A recliner drive's motor sticks out of its gearbox and needs a cover that stays on in transport, yet comes off for service without damage. Measured from the face of the gearbox's 60 mm ring, the motor is 52 mm in diameter for 75 mm and ends in a 31 mm cup at 80.5 mm; a spigot 55.2 mm in diameter and 7 mm long stands on the ring, with two opposite barbs, each 24° wide and 56.3 mm across, whose catching faces start 3 mm out and slope at 40°. The cover carries only its own weight and knocks, must take a 38 mm long label round its side, may reach 95 mm from the ring, and is needed 100,000 times a year in dry rooms.

Nothing loads this piece but handling, so ABS is enough: it is tough and gives a clean visible surface. It is injection moulded as a plain round cup, with the sprue on the end boss.

The mouth is 60 mm outside, flush with the ring, and 1.8 mm thick. The inside tapers 1° so that it leaves the core, and still clears the motor by about 0.9 mm near its far end. The end wall clears the cup by 0.7 mm.

A bead inside the mouth reaches 0.5 mm inwards and catches 0.45 mm behind the barbs. Its back is ramped at 40° to match them. The same ramp lets the bead strip off the core, so the mould needs no collapsing parts. A notch 11 mm wide and 0.8 mm high in the rim takes a screwdriver. The cover is 87 mm long with its boss.

The model, in CadQuery:

```python
"""Motor cover. Along +Z from its mouth, whose bead snaps behind the body's barbs."""

from math import radians, tan
import cadquery as cq

DRAFT = 1
HOOD_D = 60
HOOD_L = 83
HOOD_WALL = 1.8
HOOD_EDGE = 3.5
HOOD_DRAFT = 0.6
HOOD_BOSS_D, HOOD_BOSS_TOP, HOOD_BOSS_H = 21, 17, 4
HOOD_STEP_Z, HOOD_STEP = 76, 0.5  # the line round its far end
PRY_ANGLE, PRY_W, PRY_H = 69, 11, 0.8
BEAD = 0.5
BEAD_END = 3
BEAD_RAMP = 0.6  # the barbs reach 0.45 behind the bead, which holds on 40 degrees and strips off its core over them


def lean(height, angle=DRAFT):
    """How far a drafted face moves over that height."""
    return height * tan(radians(angle))


def hood_radius(z):
    return HOOD_D / 2 - lean(z, HOOD_DRAFT)


w, mouth, top = HOOD_WALL, HOOD_D / 2 - HOOD_WALL, HOOD_L + HOOD_BOSS_H
corner = (mouth - lean(HOOD_L), HOOD_L - w)
points = [
    (mouth - BEAD + 0.4, 0),
    (hood_radius(0), 0),
    (hood_radius(HOOD_STEP_Z), HOOD_STEP_Z),
    (hood_radius(HOOD_STEP_Z) - HOOD_STEP, HOOD_STEP_Z),
    (hood_radius(HOOD_L) - HOOD_STEP, HOOD_L),
    (HOOD_BOSS_D / 2, HOOD_L),
    (HOOD_BOSS_TOP / 2, top),
    (0, top),
    (0, top - w),
    (HOOD_BOSS_TOP / 2 - 1.1, top - w),
    (HOOD_BOSS_D / 2 - 1.1, HOOD_L - w),
    corner,
    (mouth, BEAD_END + BEAD_RAMP),
    (mouth - BEAD, BEAD_END),
    (mouth - BEAD, 1),
]
section = cq.Sketch().polygon(points + points[:1])
for (x, z), radius in (((HOOD_D / 2, HOOD_L), HOOD_EDGE), (corner, HOOD_EDGE - w), ((HOOD_BOSS_TOP / 2, top), 1.5)):
    section = section.vertices(cq.NearestToPointSelector((x, z, 0))).fillet(radius).reset()

hood = cq.Workplane("XZ").placeSketch(section).revolve(360, (0, 0, 0), (0, 1, 0))
pry = (
    cq.Workplane("XY")
    .box(8, PRY_W, PRY_H, centered=(True, True, False))
    .translate((HOOD_D / 2, 0, 0))
    .rotate((0, 0, 0), (0, 0, 1), -PRY_ANGLE)
)

result = hood.cut(pry)
```
